Each sprung leg of the robot slides on an upright profile rail. The web joins the rail's two carriages to the leg's two cheek plates.

The carriages sit one above the other, centres 44 mm apart. Each is 34 mm wide, with a 23 mm high mounting block and two M4 threads 26 mm apart. The inner faces of the cheek plates are 54 mm apart and reach well above and below the carriages; they are aluminium. The steering housing's back is 13 mm in front of the carriages' mounting face, and screw heads must fit in there too.

The wheel pulls one carriage off and pushes the other on with 2.1 kN each. Driving hard adds 1.2 kN sideways on each, in opposite directions. The carriages must line up with each other. Outdoors, 180 pieces a year.

The web has to weld to aluminium cheeks and give two carriages one true seat. I laser-cut it from 8 mm 6061-T6, 54 × 60 mm, and mill one channel down its full height.

The channel is 34.16 mm wide and 2 mm deep. Both carriages are pushed against the same shoulder before their screws are tightened, which lines them up. If a sideways load beats the screws' grip, a carriage can shift by 0.16 mm at most. The 6 mm left under the carriages plus 2.2 mm screw heads fit the 13 mm of room.

A 30 × 20 mm window between the carriages saves weight where no screw pulls. It leaves a 20 mm strip behind each carriage. With 1.05 kN per screw, 14 mm from the cheek, the strip's end sees about 11 N·m over 20 × 8 mm, or 50 MPa, which a welded 6061 joint bears.

CAD program (CadQuery, mm):

```python
"""Slider web."""

import cadquery as cq

HOUSING_D = 54
WEB_Y = 73
WEB_T = 6
WEB_Z = (187, 247)
WEB_WINDOW = (-15, 15, 207, 227, 4)  # lightens the web between the carriages
CARRIAGE_PITCH = 26
CARRIAGE_Z, CARRIAGE_SPAN = 217, 44  # two carriages take the wheel's moments as a pair of forces
CARRIAGE_W = 34
WEB_LIP = 2
GROOVE_PLAY = 0.08
CLEAR = {3: 3.4, 4: 4.5, 5: 5.5, 6: 6.6, 8: 9}


def panel(u0, u1, v0, v1, y0, y1):
    """A plate over an (x, z) rectangle, from y0 to y1."""
    return cq.Workplane("XY", origin=(u0, y0, v0)).box(u1 - u0, y1 - y0, v1 - v0, centered=False)


def web_blank():
    back = WEB_Y + WEB_T + WEB_LIP
    *window, radius = WEB_WINDOW
    screws = (
        cq.Workplane("XZ", origin=(0, WEB_Y, CARRIAGE_Z))
        .rarray(CARRIAGE_PITCH, CARRIAGE_SPAN, 2, 2)
        .circle(CLEAR[4] / 2)
        .extrude(-(WEB_T + WEB_LIP))
    )
    return (
        panel(-HOUSING_D / 2, HOUSING_D / 2, *WEB_Z, WEB_Y, back)
        .cut(panel(*window, WEB_Y, back).edges("|Y").fillet(radius))
        .cut(screws)
    )


seat, half = WEB_Y + WEB_T, CARRIAGE_W / 2 + GROOVE_PLAY

result = web_blank().cut(panel(-half, half, *WEB_Z, seat, seat + WEB_LIP))
```
